Please design the lid of a boat's electronics box, 20 a year. The box is open at the top, 480 × 600 outside, with a plain 2 mm rim. Use the centre of the mouth at rim height as datum, x along the 480.

A foam gasket about 11 wide is glued inside the lid and lies on the rim; closed, it is 5.5 thick. It pushes back with a few hundred newtons in all. Eight draw latches hook over the lid's top edge: at y ±92 on the two walls 600 long and x ±163 on the two walls 480 long. Their hooks pass 3.3 outside the box wall, and their base plates begin 17 below the rim.

Rain, spray, short immersion and sun. The lid comes off often and is handled bare-handed.

Twenty a year call for no tool, so the lid is laser-cut from 2 mm 5052-H32, which folds without cracking at an inside radius of 2, and has four skirts turned down.

Inside, it measures 481.6 × 601.6. That leaves 0.8 of play round the box, enough to drop on easily. The skirt's outer face then lies 2.8 from the box wall, inside the 3.3 where the latch hooks pass.

The skirts are 20 high over the top face. With the gasket at 5.5 they overlap the rim by 12.5, so they centre the lid and shed spray, and still end 4.5 above the latch plates. They also stiffen the edge between the latches, where the foam pushes up. Their free edges have a break of 0.3 for bare hands.

The corners leave the brake open, and the lid can't be used like that. Each has a notch of 4 × 4 in the top, which leaves the gasket's corner without backing over 2 × 2, and under it a slit of 0.7 between the skirts. The notch's edges are raw, and water gets at the gasket's glue. So before the gasket goes in, each corner is TIG-welded shut over the full 20 of height and ground smooth. Inside it is flush and square, which keeps the 0.8 of play at the box's corner; outside it is rounded to 4, like the bends. That leaves 1.2 of metal at the thinnest, so the weld must go right through.

The part in FreeCAD (millimetres):

```python
"""Box lid, drawn upside down: z = 0 is its top face, 7.5 above the box's rim when closed, and the skirts point to +z."""

import FreeCAD as App
import Part
from FreeCAD import Vector

EDGE_BREAK = 0.3  # on the cut edges of the skirts; the lid is too large to tumble
BOX_L = 480
BOX_W = 600
BOX_T = 2
BOX_SKIRT = 20
BOX_LID_PLAY = 0.8


length, width = BOX_L + 2 * BOX_LID_PLAY, BOX_W + 2 * BOX_LID_PLAY

# The sheet is bent at an inside radius of BOX_T; its corners are then TIG-welded shut and ground, square inside and round outside
room = Part.makeBox(length, width, BOX_SKIRT, Vector(-length / 2, -width / 2, BOX_T))
room = room.makeFillet(BOX_T, [e for e in room.Edges if e.CenterOfMass.z < BOX_T + 0.01])

lid = Part.makeBox(
    length + 2 * BOX_T, width + 2 * BOX_T, BOX_SKIRT, Vector(-length / 2 - BOX_T, -width / 2 - BOX_T, 0)
)
# All edges but those of the open side
lid = lid.makeFillet(2 * BOX_T, [e for e in lid.Edges if e.CenterOfMass.z < BOX_SKIRT - 0.01])
lid = lid.cut(room)
lid = lid.makeChamfer(EDGE_BREAK, [e for e in lid.Edges if e.CenterOfMass.z > BOX_SKIRT - 0.01])

result = lid
Part.show(result)
```
